A drone's pilot must recognise its nose at dusk. This part fills the opening across the nose and spreads the light of the LEDs behind it.

Measure depth from the nose plane backward, x from the middle and z from the belly.

- The opening in the upper shell is 22.5 mm to each side and reaches up to z 32.1, with its upper corners cut at 45° by about 2.2 mm. It is open below, down to the lower shell at z 21, and above, where the top cover closes it later. Along its top, the deck's front edge stands 1.15 mm behind the nose plane.
- Behind the opening, the shell's inner walls widen from x ±22.5 at the nose plane to about ±23.6 at 5 mm depth.
- Two lugs of the lower shell stand at x ±14, 1.2 mm behind the nose plane, up to z 22.6.
- The LED board's face is 6.8 mm deep. Its holders at the sides begin at 5.4 mm.
- The part goes into the upper shell from below, before the shells close. No screws or glue.
- Yearly need: 100,000.

The part must scatter light, take knocks at the nose and stay put without fasteners. Frosted polycarbonate, injection moulded, does the first two.

The face is a plate 44.9 × 10.9 mm and 1.1 mm thick, with its upper corners cut to suit the opening. That leaves about 0.1 mm to the lugs behind it, which keep the lower edge from being pushed in; the deck's edge does the same above.

The shell widens behind the nose, and I use that to hold the bar. A wing at each end runs 5 mm back and flares by 0.93 mm, to 23.3 mm from the middle. That is wider than the opening, so the bar cannot fall out forward, yet it still slides in from below. The wings are 8 mm high and stay short of the cut corners. Their last 1.3 mm runs straight, which leaves room beside the shell for the gate's scar at a wing's end. At 5 mm they also stop short of the LED board's holders.

The part in CadQuery (millimetres):

```python
"""Light bar."""

import math
import cadquery as cq

RIB_DRAFT = 0.6
SPLIT = 21
BAR_HALF, BAR_TOP, BAR_DEPTH, BAR_THICK, BAR_CORNER = 22.45, 32, 5, 1.1, 2.2
WING_END, WING_FLARE = 1.3, 0.93  # runs straight, and leaves the gate's scar room beside the shell; from root to tip
FAR = 60  # reach of cutters


def bar_outline():
    x, low, top, corner = BAR_HALF, SPLIT + 0.12, BAR_TOP, BAR_CORNER
    return [(-x, low), (x, low), (x, top - corner), (x - corner, top), (corner - x, top), (-x, top - corner)]


def make_light_bar():
    """A shallow channel: +z is forward, y is the height in the aircraft. Its wings wedge it in the nose."""
    root = BAR_HALF - 0.1
    tip = root + WING_FLARE
    outside = [(root, -0.8), (tip, WING_END - BAR_DEPTH), (tip, -BAR_DEPTH)]
    inside = [(x - BAR_THICK, z) for x, z in outside[::-1]]

    # the wing's ends narrow towards its tip
    low, high = SPLIT + 0.2, BAR_TOP - BAR_CORNER - 0.6
    narrowing = BAR_DEPTH * math.tan(math.radians(RIB_DRAFT))
    span = (
        cq.Workplane("YZ")
        .polyline([(low, 0), (high, 0), (high - narrowing, -BAR_DEPTH), (low + narrowing, -BAR_DEPTH)])
        .close()
        .extrude(FAR)
    )
    wing = (
        cq.Workplane("XZ", origin=(0, SPLIT, 0))
        .polyline(outside + inside)
        .close()
        .extrude(SPLIT - BAR_TOP)
        .intersect(span)
    )

    return (
        cq.Workplane("XY")
        .polyline(bar_outline())
        .close()
        .extrude(-BAR_THICK)
        .union(wing)
        .union(wing.mirror("YZ"))
    )


result = make_light_bar()
```
